Between the base and the cabinet of a lab robot runs a recessed band, whose steel frame tube should not be seen from the side. Cover it, left and right.

Lengths run forward from the robot's middle, heights up from the base's top.

- Tube: flat outer face from -430 to 400, 90 high, with corners of 4 mm radius. It takes M5 rivet nuts of 7 mm diameter anywhere on its flat.
- The cabinet's floor lies on the tube at 90.
- At the rear a corner post begins at -443. At the front a trim plate has a slanting edge, from 438 at the foot to 400 at the top; the cover should end along it.
- The corner post stands 3.5 mm outside the tube's face, and the trim plate 6 mm.
- No load but knocks and cleaning.
- Removable with a hex key; 40 a year.

A flat sheet is enough, since the tube behind it takes the knocks. I use 2 mm 5052, laser cut and painted black, which stays inside the 3.5 mm available.

The sheet is 89 mm high, leaving 0.5 mm above and below. It runs from -442 to the slanting edge, which it follows from 438 at the foot to 400 at the top. With no folds or countersinks, the same blank serves left and right.

Six M5 button screws hold it: four at a height of 17 mm and two at 81 mm. At 81 mm the rivet nut's rim ends at 84.5 mm, still on the flat, which stops at 86 mm. The holes are 6.6 mm, so each screw has 0.8 mm of play all round for rivet nuts that sit a little off.

The model, in build123d:

```python
"""Band cover, drawn lying flat: x runs forward from the robot's middle, y up from the base's top, z through the sheet."""

from collections import namedtuple
from itertools import groupby
from build123d import *

BAND_HIGH = 90
PANEL_T = 2
BAND_ENDS = (-430, 400)
BAND_REAR, BAND_SLANT, BAND_SCREW_X = -442, 38, (-280, -126, 126, 375)
BAND_SCREW_Z = (17, 81)  # the upper row stays below the tube's corner
BAND_SCREWS = [(x, z) for z, row in zip(BAND_SCREW_Z, (BAND_SCREW_X, BAND_SCREW_X[::2])) for x in row]
METRIC = {2: (0.4,), 2.5: (0.45, 2.9, 4.5, 5.6, 4.7, 2), 3: (0.5, 3.4, 5.5, 6.72, 5.7, 2.5), 4: (0.7, 4.5, 7, 8.96, 7.6, 3), 5: (0.8, 5.5, 8.5, 11.2, 9.5, 4),
          6: (1, 6.6, 10, 13.44, 10.5, 5), 8: (1.25, 9, 13, 17.92, 14, 6), 12: (1.75, 13, 18, 26.88, 21, 10), 16: (1.5,), 20: (1.5,), 22: (1.5,), 24: (1.5,)}
Z = Vector(0, 0, 1)
UP = (Align.CENTER, Align.CENTER, Align.MIN)
Bore = namedtuple("Bore", "at along d depth kind sink", defaults=("drill", 0))


def at_height(points, z):
    return [Vector(p.X, p.Y, z) for p in map(Vector, points)]


def plain(points, along, d, depth, kind="drill"):
    return [Bore(Vector(p), along, d, depth, kind) for p in points]


def clear(points, along, m, depth):
    return plain(points, along, METRIC[m][1], depth)


def pilot_of(hole):
    """Diameter and depth of the drill that goes before a blind tap or reamer."""
    if hole.kind == "blind tap":
        pitch = METRIC[hole.d][0]
        return round(hole.d - pitch + 0.001, 1 if hole.d > 3 else 2), hole.depth + 3 * pitch
    return round(hole.d - (0.2 if hole.d < 13 else 0.5), 1), hole.depth + (hole.kind == "ream")


def drill(holes):
    for _, alike in groupby(holes, lambda h: h[2:]):
        alike = list(alike)
        hole = alike[0]
        with Locations(*[Plane(h.at, z_dir=h.along) for h in alike]):
            Cylinder(hole.d / 2, hole.depth, align=UP, mode=Mode.SUBTRACT)
            if hole.sink:
                Cone(hole.sink / 2, hole.d / 2 - 0.5, (hole.sink - hole.d) / 2 + 0.5, align=UP, mode=Mode.SUBTRACT)
            if hole.kind.startswith("blind"):
                d, depth = pilot_of(hole)
                Cylinder(d / 2, depth, align=UP, mode=Mode.SUBTRACT)
                with Locations((0, 0, depth)):
                    Cone(d / 2, 0, 0.3 * d, align=UP, mode=Mode.SUBTRACT)


def outline(points, plane=Plane.XY):
    """A face from its corners. A third figure breaks that corner: a chamfer, or a radius if it is negative."""
    with BuildSketch(plane) as sketch:
        Polygon(*[p[:2] for p in points], align=None)
        for u, v, size in (p for p in points if len(p) == 3):
            corner = sketch.vertices().sort_by_distance((u, v, 0))[0]
            if size > 0:
                chamfer(corner, size)
            else:
                fillet(corner, -size)
    return sketch.sketch


with BuildPart() as cover:
    extrude(outline([(BAND_REAR, 0.5), (BAND_ENDS[1] + BAND_SLANT, 0.5), (BAND_ENDS[1], BAND_HIGH - 0.5), (BAND_REAR, BAND_HIGH - 0.5)]), PANEL_T)
    drill(clear(at_height(BAND_SCREWS, 0), Z, 6, PANEL_T))

result = cover.part
```
